- Carries one motor and one landing leg of a 1.6 kg quadcopter, and hides the motor's leads.
- Datum: the hub's vertical axis, x outward.
- Hub: two flat plates 15 mm apart grip the arm, with vertical M3 bolts at x 21 and 63. Each bolt pulls 830 N and has a 5 mm sleeve to take that force.
- Motor: axis at x 205, on a plate on top with M3 screws at x 181 and 222. They screw into a nut strip inside the tube, 10 mm wide and 4 mm thick, under the top wall from x 177 to 226.
- Leg brackets on both sides: horizontal M3 bolts at x 181 and 215, 0.5 mm below mid-height, with the same sleeves.
- Three motor leads enter from below near x 149 and leave sideways near x 36. Rubber edging lines the way in, and a grommet for an 8 mm hole the way out. Their connectors are 3.4 mm across.
- On two of the four arms, radio leads enter from below at x 201, through a grommet for an 8 mm hole, and leave by the tube's open inner end.
- Loads: 7.5 N up at the motor; 47 N up at x 211 in a hard landing.
- Four a year.

Stiffness, a flat seat on all four sides and a duct for leads all point to square tube. I saw 15 x 15 x 1 mm 6063-T6 to 210 mm and mill the openings. Inside, the 5 mm sleeves leave 4 mm at each side, enough for the 3.4 mm connectors.

Each sleeve hole is 5.1 mm through one wall and 3.4 mm through the opposite one. The sleeve, 14 mm long, drops in, rests on the far wall and ends flush, so the bolt doesn't squash the tube.

The landing load gives 47 N x 148 mm = 7.0 N m at the outer hub bolt. Over about 183 mm³ that is 38 MPa, well under yield. The leads' entry slot, 14 x 11 mm, is far out where the moment is less than half. Their exit is an 8 mm hole at mid-height of the side wall, which leaves top and bottom whole. The sawn ends are broken 0.3 mm, inside and out, for leads and hands.

The model, in CadQuery:

```python
"""Arm."""

import cadquery as cq

M3_CLEAR = 3.4
ARM = 15
ARM_WALL = 1
ARM_ROOT = 16
ARM_END = 226
ARM_BREAK = 0.3  # on the sawn ends, inside and out: leads pass the root, and hands meet the tip
ROOT_BOLTS = (21, 63)
PLATE_SCREWS = (181, 222)
CROSS_BOLTS = (181, 215)
CROSS_DROP = 0.5  # under the tube's middle, so that the sleeves pass under the nut strip
CRUSH_HOLE = 5.1
LEAD_SLOT, LEAD_SLOT_R = (14, 11), 3
TIP_SLOT_X = 149  # where the motor leads enter the arm
EXIT_X = 36  # they leave by a hole in its side, on the neutral line, so that both flanges are whole at the root
RADIO_HOLE_X = 201  # for the receiver's leads
GROMMET_HOLE = 8

arm = (
    cq.Workplane("YZ", origin=(ARM_ROOT, 0, 0))
    .rect(ARM, ARM)
    .rect(ARM - 2 * ARM_WALL, ARM - 2 * ARM_WALL)
    .extrude(ARM_END - ARM_ROOT)
    .faces("|X")
    .edges()
    .chamfer(ARM_BREAK)
)

bolts = cq.Workplane("XY").pushPoints([(x, 0) for x in ROOT_BOLTS + PLATE_SCREWS])
arm = arm.cut(bolts.circle(M3_CLEAR / 2).extrude(ARM, both=True))

cross_bolts = cq.Workplane("XZ").pushPoints([(x, -CROSS_DROP) for x in CROSS_BOLTS])
arm = arm.cut(cross_bolts.circle(M3_CLEAR / 2).extrude(ARM, both=True))
arm = arm.cut(cross_bolts.circle(CRUSH_HOLE / 2).extrude(-ARM))

root_bolts = cq.Workplane("XY").pushPoints([(x, 0) for x in ROOT_BOLTS])
arm = arm.cut(root_bolts.circle(CRUSH_HOLE / 2).extrude(ARM))

# ways for the leads in the underside
underside = cq.Workplane("XY", origin=(0, 0, -ARM / 2))
arm = arm.cut(
    underside.center(TIP_SLOT_X, 0)
    .rect(*LEAD_SLOT)
    .extrude(ARM_WALL)
    .edges("|Z")
    .fillet(LEAD_SLOT_R)
)
arm = arm.cut(
    underside.moveTo(RADIO_HOLE_X, 0).circle(GROMMET_HOLE / 2).extrude(ARM_WALL)
)

arm = arm.cut(
    cq.Workplane("XZ").moveTo(EXIT_X, 0).circle(GROMMET_HOLE / 2).extrude(-ARM)
)

result = arm
```
